Datum: craft centre on the floor, x to the heel, z up; mm.
- Closes a toy quadcopter from below, stands on the floor under each motor, and holds the cell.
- Upper frame: meets at z 16, with 6.6 wide arms at 45° and screw bosses at (±21.1, ±22.1). Outside each motor a bridge spans z 17.6 to 18.8, 5.1 from the motor's axis. Ribs over the bushes' flanges reach down to z 17.15.
- Light bands: stand on this part's rim at z 16 round toe and heel, beyond x ±16.6, with lugs that reach 1 down behind it.
- Motors: 7 mm cans at (±34, ±36), ends at z 5.8, air-cooled, two 0.6 leads from each lower end.
- Cell: 43 x 20 x 8, x -24 to 19, top z 14.2, inserted from below; sockets hang above, from z 15.3.
- Hatch: plate 58 x 20.7 in the sole, 8 wide tab that hooks 1.8 over the floor in front, M2 x 5 screw at x 29.5 with its tip at z 10.1.
- Cage bushes: 4.3 barrels, 6 x 6 x 1 flanges from y ±14.1, axis z 14.
- Loads: 10 N upward on a foot; 30 N down through a motor; on a bush, 10 N upward or 40 N inward.
- Front left and rear right arms need a mark for their propellers.
- 100,000 a year.

Motors and bushes enter this part from above, cell and hatch from below. An ABS injection moulding drawn the same way suits it.

Each motor sits in a cup with four crush ribs. A ledge at z 5.6 lies 0.2 mm under the can, so a long motor still lets the seam close, and a 30 N push ends in the foot instead of the arm. A tongue 3.3 mm wide and 1 thick rises behind the bridge and hooks 0.4 mm over it; 0.5 mm of room to the can lets it bend. A stepped duct beside the can takes the leads.

The cell lies under arches in two bulkheads, between stops 44 mm apart. Roofs 0.95 mm thick keep the sockets off it. The hatch's screw pulls a brass insert, set from inside, onto a shoulder.

Bushes press into open-topped notches 4.25 mm wide, with two ribs behind each flange for the 40 N. The upper frame's ribs, 0.15 mm above the flanges, hold them down against the 10 N. Small pips mark the two arms.

The model, in build123d:

```python
"""Lower frame."""

import functools
import math
from build123d import *

ROTOR_X, ROTOR_Y = 34, 36
CORNERS = {"front left": (-1, -1), "front right": (-1, 1), "rear right": (1, 1), "rear left": (1, -1)}
BODY_L, BODY_R = 72, 13.7
END_X = BODY_L / 2 - BODY_R  # centres of the round toe and heel
SOLE = 4
ARM_BOTTOM = 14.2
SEAM = 16
WALL = 1
RIB = 1.1
DRAFT = 1
PLAY = 0.15
ARM_W, WAIST, WAIST_R = 6.6, 16.3, 9
ARM_ROOT_X = 16.5  # where the light bands end
SKIRT_X, SKIRT_R, POCKET_X, POCKET_Y = 9, 0.8, -14.6, -16
PIP_D, PIP_H, PIP_IN = 1.2, 0.3, 11  # a pip under each arm that takes a clockwise propeller
SOLE_KNEE, SOLE_FOOT_R = (13.55, 9.3), 11.5
POD_R = 5
POD_TOP = 26.9
CUP_SIDE = [(POD_R, SEAM), (4.7, 8.5), (3.85, 1.3)]
CUP_FOOT_R, CUP_FLOOR, CUP_WELL_R = 2.4, 1.7, 2.9
WINDOW_W, WINDOW_R = 3.1, 3.3
POD_WINDOW_Z, CUP_WINDOW_Z, WINDOW_TURNS = 20, 9.6, (-90, 0, 90)
HOOD_R = 6.2
HOOD_TOP = 18.8
TONGUE_W = 3.3
TONGUE_T = 1
TONGUE_ROOT = 14.4
TONGUE_SLIT = 1
BARB = 0.5
BARB_ROOM = 0.2  # between the barb and the hood's bridge, with the seam shut
DUCT_STEPS = [(6.4, 3.6, 6.4), (5.2, 3.3, 2.5)]  # reach, width, lower end
DUCT_W, FUNNEL_W = 1.7, 3.4
PIVOT_Z = 14
PIVOT_D = 4.3
FLANGE = 6
FLANGE_Y = 14.1
PIVOT_GRIP = 0.05
PORT_W = 5
PORT_HOOD_W = 7.6
PORT_HOOD_Y = 17.1
JAMB_H = 2
CRADLE_X = 2
MOTOR_D, MOTOR_L, MOTOR_TOP = 7, 20, 25.8
SEAT_D, CRUSH, CRUSH_W, CRUSH_L = 7.1, 0.1, 0.3, 2  # the bore round the can, and the ribs in it that the can flattens
MOTOR_ROOM = 0.2  # between the brush cap and the cup's ledge, so that a long motor lets the seam shut
CLEAR = 1.6
COUNTERBORE = 3.1
ARM_SCREW_IN, ARM_SCREW_ASIDE, ARM_SCREW_Z = 19, 0.7, 15.35
POUCH_L, CELL_W, CELL_T, CELL_BOARD, CELL_X, CELL_Z = 40, 20, 8, 3, -24, 6.2  # an 802040 pouch, and its protection board beyond it
BAY_GAP, BULKHEADS, BULKHEAD_TOP, STOP_Y, STOP_H = 0.5, (-17, 15.4), 17, (4.5, 7), 5
ROOF_X, ROOF_T = 8, 0.95  # between the cell and the motor sockets
LOCK_X = 29.5
LOCK_SEAT = 5.1
LOCK_BOSS_D = 5.4
LOCK_D = 2
INSERT_D, INSERT_L = 3, 3  # M2 heat-set insert
FLOOR = SOLE + WALL
BAY_Y = CELL_W / 2 + BAY_GAP
CELL_END, CELL_TOP = CELL_X + POUCH_L + CELL_BOARD, CELL_Z + CELL_T
BAY_FRONT, BAY_REAR = CELL_X - BAY_GAP, CELL_END + BAY_GAP
HATCH_FRONT = BAY_FRONT - RIB + PLAY
LOCK_FACE = LOCK_SEAT + WALL  # where the hatch bears on its boss
INSERT_TOP = LOCK_FACE + WALL + INSERT_L
BARB_Z = HOOD_TOP + BARB_ROOM
SPIN = {corner: -sx * sy for corner, (sx, sy) in CORNERS.items()}  # 1 is anticlockwise, seen from above
PODS = {name: Location((sx * ROTOR_X, sy * ROTOR_Y, 0), (0, 0, math.degrees(math.atan2(sy, sx)))) for name, (sx, sy) in CORNERS.items()}
UP = (Align.CENTER, Align.CENTER, Align.MIN)


def on_arm(corner, inward, aside, z):
    """A point on an arm: inward from its motor, and aside toward the toe or heel."""
    (sx, sy), k = CORNERS[corner], math.sqrt(0.5)
    return sx * (ROTOR_X - k * inward + k * aside), sy * (ROTOR_Y - k * inward - k * aside), z


ARM_SCREWS = [on_arm(corner, ARM_SCREW_IN, ARM_SCREW_ASIDE, 0)[:2] for corner in CORNERS]


def level(z):
    return Plane.XY.offset(z)


def block(x0, x1, y0, y1, z0, z1, draft=DRAFT):
    """A block that narrows from z0 toward z1."""
    with BuildPart(mode=Mode.PRIVATE) as piece:
        with BuildSketch(level(z0)):
            with Locations(((x0 + x1) / 2, (y0 + y1) / 2)):
                Rectangle(abs(x1 - x0), abs(y1 - y0))
        extrude(amount=z1 - z0, taper=draft)
    return piece.part


def post(x, y, d, z0, z1, draft=DRAFT):
    """A round boss that narrows from z0 toward z1."""
    height = abs(z1 - z0)
    return Solid.make_cone(d / 2, d / 2 - height * math.tan(math.radians(draft)), height, Plane((x, y, z0), z_dir=(0, 0, z1 - z0)))


def tube(outer, bore, z0, z1):
    with BuildPart() as piece:
        with BuildSketch(level(z0)):
            Circle(outer / 2)
            Circle(bore / 2, mode=Mode.SUBTRACT)
        extrude(amount=z1 - z0)
    return piece.part


def cross_plan(inset=0):
    """The waist and four arms, seen from above."""
    half, k = ARM_W / 2 - inset, math.sqrt(2)
    skew, root = ROTOR_Y - ROTOR_X, ARM_ROOT_X - inset
    quarter = [(WAIST - inset - skew - half * k, WAIST - inset), on_arm("rear right", 0, -half, 0)[:2],
               on_arm("rear right", 0, half, 0)[:2], (root, root + skew - half * k)]
    side = quarter + [(x, -y) for x, y in reversed(quarter)]
    with BuildSketch(mode=Mode.PRIVATE) as plan:
        Polygon(*reversed(side + [(-x, -y) for x, y in side]), align=None)
        fillet([v for v in plan.vertices() if abs(abs(v.Y) - WAIST + inset) < 1e-6], WAIST_R + inset)
    return plan.sketch


def drafted_cross(inset, *levels):
    """The cross through levels of (z, the angle at which its sides lean in on the way there)."""
    plans, last = [], levels[0][0]
    for z, angle in levels:
        inset, last = inset + abs(z - last) * math.tan(math.radians(angle)), z
        plans.append(cross_plan(inset).face().moved(Pos(0, 0, z)))
    with BuildPart(mode=Mode.PRIVATE) as cross:
        loft(plans, ruled=True)
    return cross.part


def crush_ribs(z, way):
    """Four ribs between a pod's windows, from the end of the motor's seat at z to a lead-in."""
    crest, back = MOTOR_D / 2 - CRUSH, SEAT_D / 2 + 0.15
    with BuildPart(mode=Mode.PRIVATE) as ribs:
        with BuildSketch(*[Plane.XZ.rotated((0, 0, turn)) for turn in range(45, 360, 90)]):
            Polygon(*[(crest, z), (back, z), (back, z + way * (CRUSH_L + 0.9)), (crest, z + way * CRUSH_L)][::way], align=None)
        extrude(amount=CRUSH_W / 2, both=True)
    return ribs.part


def window_cutter(z0, z1):
    """A pod window, open toward z0 so that it leaves the mould without a slide."""
    with BuildPart(mode=Mode.PRIVATE) as cutter:
        add(block(0, HOOD_R + 1, -WINDOW_W / 2 - 0.1, WINDOW_W / 2 + 0.1, z0, z1))
        with Locations((0, 0, min(z0, z1))):
            Cylinder(WINDOW_R, abs(z1 - z0), align=UP, mode=Mode.SUBTRACT)
    return cutter.part


@functools.cache
def sole(inset=0):
    """The sole with its round toe and heel."""
    with BuildSketch(mode=Mode.PRIVATE) as half:
        Polygon((0, SOLE + inset), (SOLE_FOOT_R - 0.7 * inset, SOLE + inset), (SOLE_KNEE[0] - inset, SOLE_KNEE[1]), (BODY_R - inset, SEAM), (0, SEAM), align=None)
        outer = half.vertices().sort_by(Axis.X)
        fillet(outer[2], 1.3 - inset)
        fillet(outer[3], 16 - inset)
    with BuildPart(mode=Mode.PRIVATE) as body:
        with BuildSketch(Plane.YZ):
            add(half.sketch)
        extrude(amount=END_X)
        with BuildSketch(Plane.YZ.offset(END_X)):
            add(half.sketch)
        revolve(axis=Axis((END_X, 0, 0), (0, 0, -1)), revolution_arc=90)
        mirror(about=Plane.XZ)
        mirror(about=Plane.YZ)
    return body.part


@functools.cache
def lower_body(inset=0):
    """Sole, lower arms, the skirts on both flanks and the pocket on the left one."""
    cross = drafted_cross(inset, (SEAM, 0), (SOLE + inset, DRAFT))
    with BuildPart(mode=Mode.PRIVATE) as skirts:
        add(block(-SKIRT_X - 0.2 + inset, SKIRT_X + 0.2 - inset, -BODY_L, BODY_L, SEAM, 0))
        add(cross, mode=Mode.INTERSECT)
        if not inset:
            fillet([e for e in skirts.edges() if SOLE + 1 < e.center().Z < SEAM - 1 and abs(e.center().X) > SKIRT_X - 0.2], SKIRT_R)
    with BuildPart(mode=Mode.PRIVATE) as body:
        add(cross)
        split(bisect_by=level(ARM_BOTTOM + inset), keep=Keep.TOP)
        add(skirts.part)
        add(block(POCKET_X - 0.2 + inset, 0, POCKET_Y - 0.1 + inset, 0, SEAM, SOLE + inset))
        if not inset:
            fillet(body.edges().group_by(Axis.Z)[0], 0.6)
        add(sole(inset))
    return body.part


@functools.cache
def cup():
    """The lower half of a pod, with its stepped duct for the leads."""
    with BuildPart(mode=Mode.PRIVATE) as piece:
        with BuildSketch(Plane.XZ):
            with BuildLine():
                ThreePointArc(*CUP_SIDE)
                RadiusArc(CUP_SIDE[-1], (CUP_FOOT_R, 0), 1.5)
                Polyline((CUP_FOOT_R, 0), (0, 0), (0, SEAM), CUP_SIDE[0])
            make_face()
        revolve(axis=Axis.Z)
        for reach, width, z in DUCT_STEPS:
            step = block(-reach - 0.1, 0, -width / 2 - 0.1, width / 2 + 0.1, SEAM, z)
            add(step.fillet(0.5, [e for e in step.edges() if e.center().Z < SEAM - 1 and e.center().X < -1]))
    return piece.part


@functools.cache
def cup_room():
    r, ledge = SEAT_D / 2, MOTOR_TOP - MOTOR_L - MOTOR_ROOM
    with BuildPart(mode=Mode.PRIVATE) as well:
        add(post(0, 0, MOTOR_D - 0.1, ledge, CUP_FLOOR, 0.6))
        add(block(-r - 1, r + 1, -WINDOW_W / 2, WINDOW_W / 2, ledge, CUP_FLOOR).moved(Pos(r + 1, 0, 0)) +
            block(-WINDOW_W / 2, WINDOW_W / 2, -r - 1, r + 1, ledge, CUP_FLOOR), mode=Mode.INTERSECT)
    with BuildPart(mode=Mode.PRIVATE) as room:
        with BuildSketch(Plane.XZ):
            Polygon((0, CUP_FLOOR), (CUP_WELL_R - 0.1, CUP_FLOOR), (CUP_WELL_R, ledge), (r, ledge), (r + 0.1, SEAM - 0.4), (r + 0.35, SEAM), (0, SEAM), align=None)
        revolve(axis=Axis.Z)
        add(crush_ribs(ledge, 1), mode=Mode.SUBTRACT)
        add(well.part)
        for k, (reach, _, z) in enumerate(DUCT_STEPS):
            add(block(-reach + WALL - 0.15, 0, -DUCT_W / 2 - 0.1 * (1 - k), DUCT_W / 2 + 0.1 * (1 - k), SEAM, z + WALL, 0.6))
        add(block(-DUCT_STEPS[0][0], 0, -FUNNEL_W / 2, FUNNEL_W / 2, SEAM, ARM_BOTTOM + 0.2, 27))  # gathers the leads as the frames close
        add(block(0, HOOD_R, -TONGUE_W / 2 - TONGUE_SLIT, TONGUE_W / 2 + TONGUE_SLIT, SEAM, TONGUE_ROOT) - tongue_root())
    return room.part


def tongue_root():
    """What stays of the cup's wall between the two slits that free its tongue."""
    return block(0, HOOD_R + 1, -TONGUE_W / 2, TONGUE_W / 2, SEAM, TONGUE_ROOT, 0) & tube(4 * HOOD_R, 2 * (POD_R - TONGUE_T), TONGUE_ROOT, SEAM)


def tongue():
    """Rises behind the hood's bridge and snaps over it."""
    back = POD_R - TONGUE_T
    with BuildPart(mode=Mode.PRIVATE) as hook:
        with BuildSketch(Plane.XZ):
            Polygon((back, SEAM), (POD_R, SEAM), (POD_R + 0.04, BARB_Z), (POD_R + BARB, BARB_Z), (POD_R + BARB, BARB_Z + 0.25),
                    (POD_R, POD_WINDOW_Z), (back + 0.05, POD_WINDOW_Z), align=None)
        revolve(axis=Axis.Z)
        add(block(0, HOOD_R, -TONGUE_W / 2, TONGUE_W / 2, SEAM, POD_TOP), mode=Mode.INTERSECT)
    return hook.part


@functools.cache
def lower_room():
    with BuildPart(mode=Mode.PRIVATE) as room:
        add(lower_body(WALL))
        with Locations(*PODS.values()):
            Cylinder(POD_R, SEAM, align=UP, mode=Mode.SUBTRACT)
            add(cup_room())
    return room.part


def hatch_plan(inset=0):
    """The opening in the sole: the cell's bay, and the heel behind it, where its plug is stowed."""
    with BuildSketch(mode=Mode.PRIVATE) as plan:
        SlotOverall(2 * (END_X + BAY_Y - inset), 2 * (BAY_Y - inset))
        with Locations((HATCH_FRONT + inset, 0)):
            Rectangle(BODY_L, BODY_L, align=(Align.MIN, Align.CENTER), mode=Mode.INTERSECT)
        fillet(plan.vertices().group_by(Axis.X)[0], 1 - inset)
    return plan.sketch


@functools.cache
def lock_boss():
    """The boss for the hatch's screw on two webs from the heel, down to the floor."""
    with BuildPart(mode=Mode.PRIVATE) as boss:
        add(post(LOCK_X, 0, LOCK_BOSS_D + 0.1, FLOOR, INSERT_TOP, 0.6))
        for side in (-1, 1):
            add(block(LOCK_X, BODY_L, side * (LOCK_BOSS_D / 2 - RIB - 0.2), side * (LOCK_BOSS_D / 2 - 0.2), FLOOR, INSERT_TOP, 0.6))
        add(sole(WALL / 2), mode=Mode.INTERSECT)
    return boss.part


def under_lock_boss():
    """The room that the hatch's tail takes from the boss."""
    with BuildPart(mode=Mode.PRIVATE) as room:
        with BuildSketch(level(FLOOR)):
            add(hatch_plan())
        extrude(amount=LOCK_FACE - FLOOR)
        add(block(LOCK_X - LOCK_BOSS_D, BODY_L, -LOCK_BOSS_D, LOCK_BOSS_D, FLOOR, INSERT_TOP, 3), mode=Mode.INTERSECT)
    return room.part


def bulkhead(x):
    return block(x - RIB / 2 - 0.05, x + RIB / 2 + 0.05, -WAIST, WAIST, FLOOR, BULKHEAD_TOP, 0.6)


def doorway(x):
    """The arch in a bulkhead that the cell lies in."""
    return bulkhead(x) & block(x - 2, x + 2, -BAY_Y, BAY_Y, FLOOR, CELL_TOP, 0.6)


def bay_end(x, z):
    """The bay up to z, from a bulkhead to the edge of its roof."""
    return block(x, math.copysign(ROOF_X, x), -BAY_Y, BAY_Y, FLOOR, z, 0.6)


def pivot_notches():
    """Open-topped seats in both skirts, into which the barrels of the pivot bushes are pressed."""
    r, neck = (PIVOT_D - PIVOT_GRIP) / 2, PIVOT_Z + 0.7
    with BuildPart(mode=Mode.PRIVATE) as notches:
        with BuildSketch(Plane.XZ.offset(FLANGE_Y + 0.5)):
            with Locations((0, PIVOT_Z)):
                Circle(r)
            Polygon((-r, PIVOT_Z), (r, PIVOT_Z), (r, neck), (PORT_W / 2, SEAM), (-PORT_W / 2, SEAM), (-r, neck), align=None)
        extrude(amount=3)
        mirror(about=Plane.XZ)
    return notches.part


with BuildPart() as frame:
    add(lower_body())
    with Locations(*PODS.values()):
        add(cup())
    with BuildPart(mode=Mode.PRIVATE) as jambs:  # the jambs of the pivot hoods run out below the seam
        with BuildSketch(Plane.YZ.offset(PORT_W / 2 + 0.05)):
            Polygon((WAIST - WALL / 2, SEAM), (WAIST - WALL / 2, SEAM - JAMB_H), (WAIST + 0.1, SEAM - JAMB_H), (PORT_HOOD_Y, SEAM), align=None)
        extrude(amount=(PORT_HOOD_W - PORT_W) / 2 - 0.05, dir=(1, 0, 0))
        mirror(about=Plane.YZ)
        mirror(about=Plane.XZ)
    add(jambs.part)
    add(lower_room(), mode=Mode.SUBTRACT)
    with Locations(*PODS.values()):
        add(tongue())
    add([post(*on_arm(corner, PIP_IN, 0, 0)[:2], PIP_D, ARM_BOTTOM, ARM_BOTTOM - PIP_H, 15) for corner in CORNERS if SPIN[corner] < 0])
    with Locations(*[pod * Rot(0, 0, turn) for pod in PODS.values() for turn in WINDOW_TURNS]):
        add(window_cutter(-0.1, CUP_WINDOW_Z), mode=Mode.SUBTRACT)

    with BuildSketch(level(SOLE)):  # the cell goes in from below
        add(hatch_plan())
    extrude(amount=WALL, mode=Mode.SUBTRACT)
    ribs = [bulkhead(x) - doorway(x) for x in BULKHEADS]
    for side in (-1, 1):  # stops for the cell's ends, 44 apart, and for the hatch
        ribs += [block(x, x + RIB, side * y, side * WAIST, FLOOR, FLOOR + STOP_H) for x, y in zip((BAY_FRONT - RIB, BAY_REAR), STOP_Y)]
    inside = sole(WALL / 2) + block(-END_X, END_X, -BAY_Y - 1.5, BAY_Y + 1.5, SEAM, BULKHEAD_TOP + 1)
    add([rib & inside for rib in ribs])
    add([bay_end(x, CELL_TOP + ROOF_T).split(level(CELL_TOP)) for x in BULKHEADS])  # two roofs keep the motor sockets off the cell
    add(lock_boss() - under_lock_boss())
    with Locations((LOCK_X, 0, INSERT_TOP)):  # the insert is set from inside, so the screw draws it onto a shoulder
        add(post(0, 0, INSERT_D, 0, -INSERT_L, 0.6), mode=Mode.SUBTRACT)
        Hole(LOCK_D / 2 + 0.15, INSERT_TOP - FLOOR)

    for sx, sy in CORNERS.values():  # cradles for the flanges of the pivot bushes
        x0, x1 = sx * CRADLE_X - RIB / 2 - 0.05, sx * CRADLE_X + RIB / 2 + 0.05
        add(block(x0, x1, sy * (BAY_Y + 0.1), sy * FLANGE_Y, FLOOR, SEAM, 0.6))
        add(block(x0, x1, sy * (FLANGE_Y - 1), sy * (WAIST - 0.6), FLOOR, PIVOT_Z - FLANGE / 2, 0.6))
    add(pivot_notches(), mode=Mode.SUBTRACT)

    for corner in CORNERS:  # screw seats in the arms
        with Locations(Location(on_arm(corner, ARM_SCREW_IN, 0, ARM_BOTTOM + 0.5), PODS[corner].orientation)):
            Box(COUNTERBORE + 2 * WALL, ARM_W - WALL, SEAM - ARM_BOTTOM - 0.5, align=UP)
    with Locations(*[Plane((x, y, ARM_BOTTOM), z_dir=(0, 0, -1)) for x, y in ARM_SCREWS]):
        CounterBoreHole(CLEAR / 2, COUNTERBORE / 2, ARM_SCREW_Z - ARM_BOTTOM, SEAM - ARM_BOTTOM)

result = frame.part
```
